Design the load-bearing plate inside a walking robot's shoe. Measure from the ankle centre: x sideways, y back, z up.

Two bearing blocks stand on it at z = −76. Each has two M5 threads in its underside, at x = ±12, and a 4 mm dowel at x = 0; these lie at y = −21 for the front block and y = 30 for the rear. The front block's foot runs from y = −38 to −16. Each block holds a bush, centred 20 mm before or behind the ankle, and the leg presses on both alike. Two rods that hold the ankle pull up on the rear block at y = 37. A rubber sole is bonded underneath, with its upper face at z = −85. The shoe's inside at this level runs from y = −175 to 73 and at least 53 mm to either side. It has two posts for 2.9 mm tapping screws at x = ±20, y = −118, and one M3 screw coming in from the heel at z = −80.

Worst case: the heel lifts and 628 N acts 130 mm ahead of the ankle. Dry indoor use. Left and right feet share the part; 100 a year.

Blocks above and sole below fix the thickness at 9 mm. It works out well for the M5 screws: 4 mm of metal under the head and 5 mm of counterbore, so nothing stands into the sole.

The plate is milled from 7075 and follows the shoe's inside, from y = −168 to a straight heel edge at y = 68, where the M3 thread goes in. It is symmetrical, so it fits both feet.

To balance the load at the toe, the rods pull with 628 × 130 / 37 = 2206 N, so the leg presses on each bush with (628 + 2206) / 2 = 1417 N. Bending is highest just behind the front block, at y = −16: 628 × 114 − 1417 × 4 = 66 N m, so the plate stays solid from the front block to the heel. That gives about 57 MPa on 86 × 9 mm. Further forward, two pockets and a round one at the toe save weight and leave a 3 mm floor. The pocketed section at y = −70 is the weakest: 628 × 60 = 38 N m on about 550 mm³, or 69 MPa, which the alloy carries easily.

The dowel holes are a close sliding fit and keep the two blocks in line.

The part in build123d (millimetres):

```python
"""Foot plate."""

import math
from collections import namedtuple
from build123d import *

X, Y, Z = Vector(1, 0, 0), Vector(0, 1, 0), Vector(0, 0, 1)
CUT = Mode.SUBTRACT
PELVIS = (0, 0, 900)  # from the floor
KNEE = (-7, 0, -400)
ANKLE = (-8, 0, -410)
DOWEL = 4
PLAY = 0.03  # the dowel holes are so much wider
PITCH = {2: 0.4, 2.5: 0.45, 3: 0.5, 4: 0.7, 5: 0.8, 6: 1, 8: 1.25}
CLEAR = {2: 2.4, 2.5: 2.9, 3: 3.4, 4: 4.5, 5: 5.5, 6: 6.6}
COUNTERBORE = {2: 4.4, 2.5: 5, 3: 6, 4: 7.5, 5: 9, 6: 10.8}
SOLE, FOOT_TOP, FOOT_HEEL = 5, -76, 68
TOE_SCREWS_Y, HEEL_SCREWS_Y, BLOCK_SCREWS_X = -21, 30, 12
FAR = 600  # longer than any cut here


def rod(d, start, way, length=FAR):
    """A cylinder from start along way."""
    return Solid.make_cylinder(d / 2, length, Plane(start, z_dir=way))


def lifted(way, level, point):
    """A point (u, v) of the plane square to "x" (y, z), "y" (x, z) or "z" (x, y)."""
    k = "xyz".index(way)
    return Vector(*point[:k], level, *point[k:2])


def corners(points):
    """A polygon's corners (u, v, radius), anticlockwise, as the circles that its outline runs round."""
    circles = []
    for a, (u, v, r), b in zip(points[-1:] + points[:-1], points, points[1:] + points[:1]):
        back, on = Vector(a[0] - u, a[1] - v).normalized(), Vector(b[0] - u, b[1] - v).normalized()
        centre = Vector(u, v) + (back + on).normalized() * (r / math.sin(math.radians(back.get_angle(on) / 2)))
        circles.append((centre.X, centre.Y, r if on.cross(back).Z > 0 else -r))
    return circles


def rectangle(u, v, r):
    return corners([(u[0], v[0], r), (u[1], v[0], r), (u[1], v[1], r), (u[0], v[1], r)])


def outline(way, level, circles):
    """The face inside a line drawn taut round circles (u, v, r), anticlockwise. r = 0 is a sharp corner, r < 0 a hollow one."""
    if len(circles) == 1:
        return Face(Wire.make_circle(circles[0][2], Plane(lifted(way, level, circles[0]), z_dir=lifted(way, 1, (0, 0)))))
    runs = []
    for (u0, v0, r0), (u1, v1, r1) in zip(circles, circles[1:] + circles[:1]):
        out = math.atan2(v1 - v0, u1 - u0) - math.acos((r0 - r1) / math.hypot(u1 - u0, v1 - v0))
        runs.append([lifted(way, level, (u + r * math.cos(out), v + r * math.sin(out))) for u, v, r in ((u0, v0, r0), (u1, v1, r1))])
    edges = []
    for (a, b), (c, _) in zip(runs, runs[1:] + runs[:1]):
        edges += [Edge.make_line(a, b)] + ([Edge.make_tangent_arc(b, b - a, c)] if (c - b).length > 1e-4 else [])
    return Face(Wire(edges))


def pad(way, span, circles, mode=Mode.ADD):
    """Extrudes an outline between two levels."""
    extrude(outline(way, span[0], circles), amount=span[1] - span[0], dir=lifted(way, 1, (0, 0)), mode=mode)


def holes(way, span, points, d):
    """Plain holes between two levels."""
    add([rod(d, lifted(way, min(span), p), lifted(way, 1, (0, 0)), abs(span[1] - span[0])) for p in points], mode=CUT)


def tapped_under(wells):
    """The plate's threads for the shoe's screws."""
    for f in wells:
        add([rod(f.m, f.at, -f.way, 2 * f.m), rod(f.m - PITCH[f.m], f.at, -f.way, 2 * f.m + 3 * PITCH[f.m])], mode=CUT)


def in_plane(plane, points, z=0):
    return [plane.from_local_coords((u, v, z)) for u, v in points]


def screw_holes(plane, points, m, floor, depth):
    """Counterbored holes from the face in that plane outward."""
    for p in in_plane(plane, points):
        add([rod(CLEAR[m], p, plane.z_dir, floor)] + ([rod(COUNTERBORE[m], p + plane.z_dir * floor, plane.z_dir, depth - floor)] if depth > floor else []), mode=CUT)


BLOCK_SCREWS = [(s * BLOCK_SCREWS_X, y) for y in (TOE_SCREWS_Y, HEEL_SCREWS_Y) for s in (1, -1)]
BLOCK_DOWELS = [(0, y) for y in (TOE_SCREWS_Y, HEEL_SCREWS_Y)]  # they keep the two bushes in line
Fix = namedtuple("Fix", "at way m reach", defaults=(3, FAR))  # a screw of the shoe: where the shoe bears, the way out through it, its thread, the pillar's length
SHOE_POSTS = [Fix((x, -118, FOOT_TOP), Z) for x in (-20, 20)]
SHOE_WELLS = [Fix((0, FOOT_HEEL, FOOT_TOP - 4), Y)]

bottom = SOLE - PELVIS[2] - KNEE[2] - ANKLE[2]
under = Plane((0, 0, FOOT_TOP), x_dir=X, z_dir=-Z)
with BuildPart() as foot:
    pad("z", (bottom, FOOT_TOP), [(0, -132, 36), (20, -50, 30), (12, FOOT_HEEL - 14, 14), (-12, FOOT_HEEL - 14, 14), (-20, -50, 30)])
    for s in (1, -1):
        pad("z", (bottom + 3, FOOT_TOP), rectangle(sorted((s * 5, s * 36)), (-106, -62), 8), CUT)
    pad("z", (bottom + 3, FOOT_TOP), [(0, -144, 15)], CUT)
    screw_holes(under, [(u, -v) for u, v in BLOCK_SCREWS], 5, 4, FOOT_TOP - bottom)
    screw_holes(under, [(f.at[0], -f.at[1]) for f in SHOE_POSTS], 3, 4, FOOT_TOP - bottom)
    holes("z", (bottom, FOOT_TOP), BLOCK_DOWELS, DOWEL + PLAY)
    tapped_under(SHOE_WELLS)

result = foot.part
```
